People unplug a network cable by pulling this grip, often with other plugs close on both sides. Measure from the rear edge of the steel slider that it pulls: x=0 there, z=0 at the plug's underside, y=0 on the centreline; mm.
- Slider: two lugs of 0.38 sheet, centred on y=±8.385, z=4.6–8.3, reaching x=7.7. Each has Ø2 holes at x=3.2 and x=6, z=6.45.
- Pull: 30 N straight back, by finger and thumb.
- Neighbouring plugs: 19 pitch.
- Cable boot: on z=4.5, Ø6 until x=11.8, then tapering to Ø4.4 at x=38.8. Never touch it.
- Reach: no further than x=65.
- Bare hands, 0–70 °C; it must not scratch other cables.
- Quantity: 200,000 a year.

Soft, tough TPU is moulded straight over the lugs. It fills their holes, so the joint needs no separate fastener and can't slide off.

The tab is 18.6 mm wide, which leaves 0.4 mm to its neighbour. Two rails, 1.8 mm wide, run back on either side of the boot. At the front they deepen into heels that wrap the full height of the lugs, then thin to 2 mm. There 30 N over 2 x 1.8 x 2 mm is about 4 MPa.

The window between the rails ends at x=29.5. By then the boot has tapered enough for the 1.5 mm grip to pass 0.5 mm above it. At x=11.8 the same grip would touch the boot.

The grip narrows to a 13 mm waist and widens again to 17.2 mm, so fingers don't slip off the end at x=52. The top edges are rounded by 0.5 mm.

CAD program (OpenSCAD, mm):

```openscad
// Pull tab.

$fn = 96;
eps = 0.01;

HALF = 18.35 / 2;
DRAFT = 1;
GAP = 0.2;
RAIL_LOW = 1.2;
SHEET = 0.38;
BEND = 0.4;
ARM_Y = HALF - SHEET / 2;
LUG_L = 7.7;
LUG_Z = [4.6, 8.3];
LUG_HOLE = 2;
LUG_HOLES = [3.2, 6];
LUG_Y = ARM_Y - 0.6;
LUG_PATH = [[0, ARM_Y], [0.4, ARM_Y], [1.4, LUG_Y], [LUG_L, LUG_Y]];
TAB_X = 1.2;
TAB_L = 52;
TAB_HALF = 9.3;
TAB_TOP = 9;
TAB_T = 2;
GRIP_T = 1.5;
TAB_RAIL = 1.8;
TAB_ROUND = 0.5;
TAB_BLEND = 3.5;
WINDOW_L = 29.5;
WINDOW_R = 5;
TAB_PLAN = [[TAB_X, TAB_HALF], [30.5, TAB_HALF], [37, 6.5], [42, 6.5], [46, 8.6], [TAB_L, 8.6]];
TAB_HEEL = [[4.5, RAIL_LOW], [10.5, 6], [26, TAB_TOP - TAB_T], [29, TAB_TOP - GRIP_T]];

function dir(angle) = [cos(angle), sin(angle)];

// Arc of radius r in the corner a-p-b; inset moves it to the left of the path.
function blend(a, p, b, r, inset = 0) =
    let (
        start = atan2(p.y - a.y, p.x - a.x),
        end = atan2(b.y - p.y, b.x - p.x),
        turn = (end - start + 540) % 360 - 180,
        radius = sign(turn) * r,
        centre = p - radius / cos(turn / 2) * dir(start + turn / 2 - 90),
        n = ceil(abs(turn) / 360 * $fn)
    )
    [for (i = [0 : n]) centre + (radius - inset) * dir(start - 90 + turn * i / n)];

// Arcs in all the inner corners of an open path.
function blends(path, r, inset) =
    [for (i = [1 : len(path) - 2]) each blend(path[i - 1], path[i], path[i + 1], r, inset)];

// The pierced lug that keys the tab, a strip that is bent along a middle line.
module lug() {
    t = SHEET / 2;
    mid = (LUG_Z[0] + LUG_Z[1]) / 2;
    slope = atan2(ARM_Y - LUG_Y, LUG_PATH[2].x - LUG_PATH[1].x);
    miter = t * tan(slope / 2);
    shifts = [0, miter, miter, 0];
    upper = [for (i = [0 : 3]) LUG_PATH[i] + [shifts[i], t]];
    lower = [for (i = [0 : 3]) LUG_PATH[i] - [shifts[i], t]];

    difference() {
        translate([0, 0, LUG_Z[0]])
            linear_extrude(LUG_Z[1] - LUG_Z[0])
                polygon(concat(
                    [lower[0]],
                    blend(lower[0], lower[1], lower[2], BEND),
                    blend(lower[1], lower[2], lower[3], BEND + SHEET),
                    [lower[3], upper[3]],
                    blend(upper[3], upper[2], upper[1], BEND),
                    blend(upper[2], upper[1], upper[0], BEND + SHEET),
                    [upper[0]]
                ));
        for (x = LUG_HOLES)
            translate([x, 0, mid])
                rotate([-90, 0, 0])
                    cylinder(h = HALF + GAP, d = LUG_HOLE);
    }
}

corners = concat(
    [for (p = TAB_PLAN) [p.x, -p.y]],
    [for (i = [len(TAB_PLAN) - 1 : -1 : 0]) TAB_PLAN[i]]
);
window_half = TAB_HALF - TAB_RAIL;
window = [
    [TAB_X, window_half], [WINDOW_L, window_half],
    [WINDOW_L, -window_half], [TAB_X, -window_half]
];

// Outline of the tab round its open window, at a depth below the top face.
function section(depth, inset) =
    let (
        x = TAB_X + depth * tan(DRAFT),
        outer = TAB_HALF - inset,
        inner = window_half + inset
    )
    concat(
        [[x, -outer]],
        blends(corners, TAB_BLEND, inset),
        [[x, outer], [x, inner]],
        blends(window, WINDOW_R, inset),
        [[x, -inner]]
    );

// The drafted tab with its rounded top edges, drawn from the top face downwards.
module tab() {
    height = TAB_TOP - RAIL_LOW;
    round_inset = TAB_ROUND * (tan(DRAFT) + 1 / cos(DRAFT));
    steps = ceil($fn / 8);

    // [depth, inset] down the wall
    wall = concat(
        [for (i = [0 : steps])
            let (a = (90 + DRAFT) * i / steps)
            [TAB_ROUND * (1 - cos(a)), round_inset - TAB_ROUND * sin(a)]],
        [[height, height * tan(DRAFT)]]
    );
    n = len(section(0, 0));
    last = len(wall) - 1;

    polyhedron(
        points = [for (w = wall) for (p = section(w[0], w[1])) [p.x, p.y, TAB_TOP - w[0]]],
        faces = concat(
            [[for (i = [n - 1 : -1 : 0]) i]],
            [for (k = [0 : last - 1]) for (i = [0 : n - 1])
                let (
                    j = (i + 1) % n,
                    a = k * n + i,
                    b = k * n + j,
                    c = (k + 1) * n + j,
                    d = (k + 1) * n + i
                )
                each [[a, b, c], [a, c, d]]],
            [[for (i = [0 : n - 1]) last * n + i]]
        ),
        convexity = 6
    );
}

// the rails deepen into heels round the lugs
module heel() {
    rotate([90, 0, 0])
        linear_extrude(2 * TAB_HALF, center = true)
            polygon(concat(
                [[TAB_HEEL[0].x, RAIL_LOW - eps]],
                TAB_HEEL,
                [[TAB_L, TAB_TOP - GRIP_T], [TAB_L, RAIL_LOW - eps]]
            ));
}

difference() {
    tab();
    heel();
    lug();
    mirror([0, 1, 0]) lug();
}
```
